An open HTD 5M belt, 30 mm wide, drives a robot's carriage and is held at each end of its beam between this part and a cover. The belt's teeth, 2.06 mm high at 5 mm pitch, point down, and the land between them must lie 7 mm above the beam. Four M5 screws pass through cover and part into the beam, 20 mm apart along the belt and 42 mm across. At one end a tensioning screw draws the cover up to 6 mm along the belt, and this part has to come with it: on each side of the belt the cover has a key 3 mm wide and 2 mm high, 2.5 mm from the middle. The belt is tensioned to 800 N, and the drive pulls with up to 800 N more. With the carriage close to a clamp, almost all of that adds to the short span, so the clamp must hold 1600 N. There is room for 45 mm along the belt and 60 mm across; 600 parts are needed a year.

I mill it from 6061 flat bar, 40 x 56 x 7 mm. Eight grooves hold eight teeth, so each takes up to 200 N. They are 3.2 mm wide and 2.2 mm deep, which leaves the teeth 0.14 mm at the bottom, so the belt rests on its land.

The grooves run across the full width, past the belt. That is simple to cut, and the cover's keys drop into the same grooves, so no further feature is needed to draw the part along.

The screw holes are slots, 5.5 mm wide and 13.5 mm long. That gives 8 mm of movement, 1 mm more at each end than asked. With only 6 mm, each slot would end 0.15 mm short of a tooth groove and leave a skin that breaks out. The longer slot runs right into the groove.

The part in CadQuery (millimetres):

```python
"""Wide clamp base."""

import cadquery as cq

CLEAR = {3: 3.4, 4: 4.5, 5: 5.5, 6: 6.6, 8: 9, 10: 11, 16: 18}  # ISO 273 medium, but for M16, which has 0.5 more
BELT_PITCH = 5
CLAMP_L = 40
CLAMP_GROOVE = 3.2
CLAMP_GROOVE_DEPTH = 2.2
CLAMP_SLOT = 6
CLAMP_SCREW_PITCH = 20
WIDE_CLAMP = {"w": 56, "base": 7, "screw": 5, "across": 42, "run_out": 1}  # run_out: the wide base's slots go on through their last teeth, and leave no skin

clamp = WIDE_CLAMP
clear = CLEAR[clamp["screw"]]

base = (
    cq.Workplane("XY")
    .box(CLAMP_L, clamp["w"], clamp["base"], centered=(True, True, False))
    # grooves for the teeth of an HTD 5M belt
    .faces(">Z").workplane()
    .rarray(BELT_PITCH, 1, CLAMP_L // BELT_PITCH, 1)
    .rect(CLAMP_GROOVE, clamp["w"])
    .cutBlind(-CLAMP_GROOVE_DEPTH)
)

slots = (
    cq.Workplane("XY")
    .rarray(CLAMP_SCREW_PITCH, clamp["across"], 2, 2)
    .slot2D(clear + CLAMP_SLOT + 2 * clamp["run_out"], clear)
    .extrude(clamp["base"])
)

result = base.cut(slots)
```
